A robot's upper arm is driven from one side of its shoulder fork; on the other side it turns on this fixed part, with the arm's cables running through it. Distances are from the arm's centre plane, outward. The arm's side face, which turns, is at 44 mm, and a 50 × 65 × 7 mm ball bearing sits in it from 37 to 44 mm. The fork's cheek has a Ø66 bore and an outer seat at 51 mm with six M3 threads on Ø72, in a Ø79 recess. The bearing must go in through that bore, already mounted. Cables need 40 mm of clear passage inside a 1.5 mm liner. The worst side load on the arm puts 940 N on the bearing. Make 1,500 a year, for indoor use.

This is a flanged steel bush. The bearing's inner ring is pressed onto a Ø50.02 seat at the bench, and its Ø65 outer ring then passes through the cheek's Ø66 bore.

A Ø54 collar, 1.5 mm long, stops the inner ring and keeps the fixed pilot away from the turning arm. Next come the Ø65.98 pilot and a Ø78 flange, 2.5 mm thick, for the six screws.

The bore is 45 mm, which leaves 42 mm inside the liner and a 2.5 mm wall under the bearing. With 940 N acting 5 mm ahead of the pilot, bending there is about 1 MPa. The outer mouth is bevelled 3 mm so that cables can turn out of it.

C45 is turned, with seat, pilot and bore in one chucking so that they share an axis. The screw holes are drilled afterwards.

The part in build123d (millimetres):

```python
"""J2 journal."""

from collections import namedtuple
from math import cos, radians, sin, tan
from build123d import *

STOCK = 1.5
LEAD_IN = 0.4
SLIP, PRESS = 0.02, 0.02  # on a diameter: the play of a pilot, and the interference of a large bearing ring or a dowel
LIGHT_PRESS = 0.004
RING_PLAY = 0.006
DRILL_POINT = 140
PITCH = {2.5: 0.45, 3: 0.5, 4: 0.7, 5: 0.8, 6: 1, 8: 1.25, 16: 1}
CLEAR = {2.5: 2.9, 3: 3.4, 4: 4.5, 5: 5.5, 6: 6.6, 8: 9}
Flat = namedtuple("Flat", "name on at w h")
Pocket = namedtuple("Pocket", "name on at w h r depth")
Bore = namedtuple("Bore", "name on at d depth fit eased", defaults=[False, False])  # fit: bored, with a lead-in; eased: the lead-in alone
Boss = namedtuple("Boss", "name on d around depth")  # left standing at the origin, in a ring groove
Track = namedtuple("Track", "name on r start end w depth")  # a round-ended groove about the origin
Backface = namedtuple("Backface", "name on d bore")
Drilled = namedtuple("Drilled", "name on at d depth")
Reamed = namedtuple("Reamed", "name on at d depth")
Tapped = namedtuple("Tapped", "name on at d depth")
CENTRE = [(0, 0)]


def polar(r, angle):
    return r * cos(radians(angle)), r * sin(radians(angle))


def circle_of(d, count, start=0):
    return [polar(d / 2, start + 360 * k / count) for k in range(count)]


def top(z, x=0):
    return Plane((x, 0, z), (1, 0, 0), (0, 0, 1))


Bolts = namedtuple("Bolts", "pcd count start d tapped")
Bearing = namedtuple("Bearing", "name bore d width flange flange_t", defaults=[0, 0])
F695 = Bearing("F695", 5, 13, 4, 15, 1)
B6810, B6808, B6803 = Bearing("6810", 50, 65, 7), Bearing("6808", 40, 52, 7), Bearing("6803", 17, 26, 5)
Journal = namedtuple("Journal", "bearing bore collar pilot flange bolts tip shoulder seat flange_t")
JOURNALS = {"J2": Journal(B6810, 45, 54, 66, 78, Bolts(72, 6, 30, 3, False), 37, 44, 51, 2.5),
            "J3": Journal(B6808, 36, 43, 53, 66, Bolts(59, 4, 45, 3, False), 35, 42, 48, 2),
            "J5": Journal(B6803, F695.d + RING_PLAY, 19.5, 27, 40, Bolts(33.5, 4, 0, 2.5, False), 13.5, 17.5, 23.3, 2)}
COLLAR = 1.5
JOURNAL_MOUTH = 3


def holes_of(bolts):
    return circle_of(*bolts[:3])


def outline(points):
    """A polygon; a third number rounds that corner."""
    flat = [p[:2] for p in points]
    turning = sum(a[0] * b[1] - a[1] * b[0] for a, b in zip(flat, flat[1:] + flat[:1]))
    with BuildSketch() as sketch:
        Polygon(*(flat if turning > 0 else flat[::-1]), align=None)
        for u, v, *radius in points:
            if radius:
                fillet(sketch.vertices().sort_by_distance((u, v, 0))[0], radius[0])
    return sketch.sketch


def rounded(w, h, r=0, at=(0, 0)):
    with BuildSketch() as sketch:
        with Locations(at):
            RectangleRounded(w, h, r) if r else Rectangle(w, h)
    return sketch.sketch


def discs(d, at=CENTRE):
    with BuildSketch() as sketch:
        with Locations(*at):
            Circle(d / 2)
    return sketch.sketch


def arc_slot(r, start, end, width):
    with BuildSketch() as sketch:
        with BuildLine(mode=Mode.PRIVATE):
            middle = CenterArc((0, 0), r, start, end - start)
        SlotArc(middle, width)
    return sketch.sketch


def raised(sketch, on, height, taper=0, mode=Mode.ADD):
    """Extrudes a sketch from a plane; a negative height goes into it."""
    return extrude(on * sketch, abs(height), dir=on.z_dir * (1 if height > 0 else -1), taper=taper, mode=mode)


def turned(profile, on=Plane.XY, mode=Mode.ADD):
    """Revolves (r, z) points about the plane's normal."""
    revolve(on * (Plane.XZ * outline(profile)), Axis(on.origin, on.z_dir), mode=mode)


def drill_depth(hole):
    if isinstance(hole, Tapped):
        return hole.depth + 2 * PITCH[hole.d]
    return hole.depth + (0.6 if isinstance(hole, Reamed) else 0)


def drill_size(hole):
    if isinstance(hole, Tapped):
        return round(hole.d - PITCH[hole.d], 2)
    return round(hole.d - 0.2, 1) if isinstance(hole, Reamed) else hole.d


def point_length(d):
    return d / 2 / tan(radians(DRILL_POINT / 2))


def cutter(feature):
    """What one machined feature takes away: above z = 0 for a face, below its mouth at z = 0 for the others."""
    with BuildPart() as tool:
        if isinstance(feature, Flat):
            raised(rounded(feature.w, feature.h, at=feature.at), Plane.XY, 2 * STOCK + 1)
        elif isinstance(feature, Backface):
            raised(discs(feature.d), Plane.XY, STOCK + 0.5)
        elif isinstance(feature, Pocket):
            raised(rounded(feature.w, feature.h, feature.r), Plane.XY, -feature.depth)
        elif isinstance(feature, Track):
            raised(arc_slot(feature.r, feature.start, feature.end, feature.w), Plane.XY, -feature.depth)
        elif isinstance(feature, Bore):
            r = feature.d / 2
            mouth = [(r + LEAD_IN, 0), (r, -LEAD_IN)] if feature.fit or feature.eased else [(r, 0)]
            turned([(0, 0), *mouth, (r, -feature.depth), (0, -feature.depth)])
        elif isinstance(feature, Boss):
            r, wall = feature.d / 2, feature.around / 2
            turned([(r - LEAD_IN, 0), (wall, 0), (wall, -feature.depth), (r, -feature.depth), (r, -LEAD_IN)])
        else:
            r, core, deep = feature.d / 2, drill_size(feature) / 2, drill_depth(feature)
            beyond = [(core, -feature.depth), (core, -deep)] if core < r else []
            turned([(0, 0), (r, 0), (r, -feature.depth), *beyond, (0, -deep - point_length(2 * core))])
    return tool.part


def machine(features):
    """Faces first, then tracks, pockets, bores and bosses, then holes."""
    for kinds in ((Flat, Backface), (Track,), (Pocket, Bore), (Boss,), (Drilled, Reamed, Tapped)):
        tools = [(feature, cutter(feature)) for feature in features if isinstance(feature, kinds)]
        if tools:
            add([feature.on.location * Pos(*spot) * tool for feature, tool in tools for spot in (CENTRE if kinds[0] in (Flat, Track, Boss) else feature.at)], mode=Mode.SUBTRACT)


Turned = namedtuple("Turned", "outside inside")  # (r, z) points with z rising; a third number rounds that corner


def stepped(steps, start, edge, way=-1):
    """(diameter, end) steps along z from start, with both ends chamfered, and a ramp up to each press seat."""
    points, z = [], start
    for d, end in steps:
        rise = d / 2 - points[-1][0] if points else 1
        if 0 < rise < 0.1:
            points[-1] = (points[-1][0], z - edge)
        points += [(d / 2, z + edge * (-0.1 < rise < 0)), (d / 2, end)]
        z = end
    (r0, z0), (r1, z1) = points[0], points[-1]
    return [(r0 + way * edge, z0), (r0, z0 + edge), *points[1:-1], (r1, z1 - edge), (r1 + way * edge, z1)]


def bored(d, start, end, edge=0.2):
    return stepped([(d, end)], start, edge, 1)


def lathe(profile):
    ends = [(0, profile.outside[0][1]), (0, profile.outside[-1][1])]
    turned(profile.outside + (profile.inside or ends)[::-1])


def journal_profile(joint):
    j = JOURNALS[joint]
    end, r = j.seat + j.flange_t, j.bore / 2
    press, mouth = (LIGHT_PRESS, 0.2) if joint == "J5" else (PRESS, JOURNAL_MOUTH)
    outside = [(j.bearing.bore + press, j.shoulder), (j.collar, j.shoulder + COLLAR), (j.pilot - SLIP, j.seat), (j.flange, end)]
    return Turned(stepped(outside, j.tip, LEAD_IN), [*bored(j.bore, j.tip, end)[:2], (r, end - mouth), (r + mouth, end)])


def journal_work(joint):
    j = JOURNALS[joint]
    return [Drilled("screws", top(j.seat + j.flange_t), holes_of(j.bolts), CLEAR[j.bolts.d], j.flange_t + 0.5)]


joint = "J2"
profile = journal_profile(joint)
work = journal_work(joint)

with BuildPart() as part:
    lathe(profile)
    machine(work)

result = part.part
```
